The video aerial of a small drone stands at the tail and gets knocked in every crash. Design what holds it. Datum: craft centre, z = 0 on top of the 3 mm frame plate, tail toward +y. The aerial's stem is 3.2 mm in diameter and leans 17 degrees back from (0, 48.5); its cap should start about 14 mm up the stem. Its 1.4 mm lead has a plug fitted, so it can't be threaded through a closed hole. The plate has a V-shaped window there, from x ±7.9 at y 31.7 to a rounded point at y 52. An M2 screw at (0, 59) passes down into a 3.5 mm standoff under the plate; a 3.2 mm bush, 2 mm long, takes its clamping force. The aerial weighs 2.2 g. 1,500 a year.

A rigid holder would pass every knock to the stem, so this one is moulded in TPU and springs back.

It hooks onto the plate's tail. A lug fills the point of the window, with a 2 mm tab above the plate and another below, both reaching to the tail screw. The upper tab is as thick as the bush is long, so the screw clamps metal and the soft plastic can't creep loose. The lower tab has a 3.7 mm hole round the standoff.

The sleeve is 5.8 mm across and 14.3 mm long, with a wider collar at its root. A slit runs down one side, flaring outward from about 0.95 mm at the bore, half-way up, and the 1.4 mm lead is pressed in through it. The bore is 2.95 mm at mid-length, 0.25 mm under the stem, so the sleeve grips; I estimate 8 N, to be tested.

The model, in build123d:

```python
"""Mast holder."""

import math
from build123d import *

TAIL_POST = (0, 59)
GRIP = 0.25  # a TPU holder is this much tighter than what it grips
PLATE_T = 3
LEAST_DRAFT = 0.7
MAST_Y, MAST_LEAN, MAST_D, MAST_L, TAB_T, TAB_R = 48.5, 17, 5.8, 14.3, 2, 2.7
MAST_STEM, BUSH_D, POST_ROOM = 3.2, 3.2, 3.7  # the antenna's stem, the bush that the tail screw bears on, the hole round the standoff
SLIT_W = 1.1
SLIT_FLARE = 20
DOWN = (Align.CENTER, Align.CENTER, Align.MAX)


def hull(a, ra, b, rb):
    """Two circles and the tangents between them."""
    along, lean = math.atan2(b[1] - a[1], b[0] - a[0]), math.acos((ra - rb) / math.dist(a, b))
    on = lambda c, r, t: (c[0] + r * math.cos(along + t), c[1] + r * math.sin(along + t))
    with BuildSketch(mode=Mode.PRIVATE) as shape:
        with BuildLine():
            ThreePointArc(on(a, ra, lean), on(a, ra, math.pi), on(a, ra, -lean))
            Line(on(a, ra, -lean), on(b, rb, -lean))
            ThreePointArc(on(b, rb, -lean), on(b, rb, 0), on(b, rb, lean))
            Line(on(b, rb, lean), on(a, ra, lean))
        make_face()
    return shape.sketch


MAST = Plane(origin=(0, MAST_Y, 0), x_dir=(-1, 0, 0), z_dir=(0, math.sin(math.radians(MAST_LEAN)), math.cos(math.radians(MAST_LEAN))))  # its x points to the slit


def mast_bore(beyond=1):
    """It narrows downward from a lead-in; at its middle the stem springs the slit sleeve open by GRIP, and is held with about 8 N."""
    slope, length, lead_in = math.tan(math.radians(LEAST_DRAFT)), MAST_L + PLATE_T + TAB_T + 1.5, 0.3
    middle = (MAST_STEM - GRIP) / 2
    mouth = middle + slope * (MAST_L / 2 - lead_in)
    with BuildPart(mode=Mode.PRIVATE) as bore:
        with BuildSketch(Plane(origin=MAST.origin, x_dir=MAST.x_dir, z_dir=-MAST.y_dir)):
            Polygon((0, MAST_L - length), (middle - slope * (length - MAST_L / 2), MAST_L - length), (mouth, MAST_L - lead_in), (mouth + 2 * lead_in, MAST_L + lead_in),
                    (mouth + 2 * lead_in, MAST_L + beyond), (0, MAST_L + beyond), align=None)
        revolve(axis=Axis(MAST.origin, MAST.z_dir))
    return bore.part


drilled = True

lug = (0, MAST_Y - 1.7), 2.65
with BuildPart() as holder:
    with BuildSketch(MAST.offset(0.7)):  # collar
        Circle(MAST_D / 2 + 1.4)
    extrude(amount=3.2, taper=28)
    split(bisect_by=Plane.XY.offset(TAB_T / 2))
    with BuildSketch():
        add(hull((0, MAST_Y + 0.6), 4.6, TAIL_POST, TAB_R + 0.2))
    extrude(amount=TAB_T)
    with BuildSketch():
        add(hull(*lug, (0, MAST_Y + 1.4), 1.7))
    extrude(amount=-PLATE_T)
    with BuildSketch(Plane.XY.offset(-PLATE_T)):
        add(hull(*lug, TAIL_POST, TAB_R))
    extrude(amount=-TAB_T)
    with BuildSketch(MAST.offset(1.1)):
        Circle(MAST_D / 2)
    extrude(amount=MAST_L - 1.1)
    add(mast_bore(), mode=Mode.SUBTRACT)
    with BuildSketch(MAST):
        root, mouth = (SLIT_W / 2 + math.tan(math.radians(SLIT_FLARE)) * (out - MAST_STEM / 2) for out in (0, MAST_D))
        Polygon((0, root), (0, -root), (MAST_D, -mouth), (MAST_D, mouth), align=None)
    extrude(amount=MAST_L + 1, both=True, mode=Mode.SUBTRACT)
    if drilled:
        with Locations(TAIL_POST):
            Hole(BUSH_D / 2)
            Cylinder(POST_ROOM / 2, PLATE_T + TAB_T, align=DOWN, mode=Mode.SUBTRACT)

result = holder.part
```
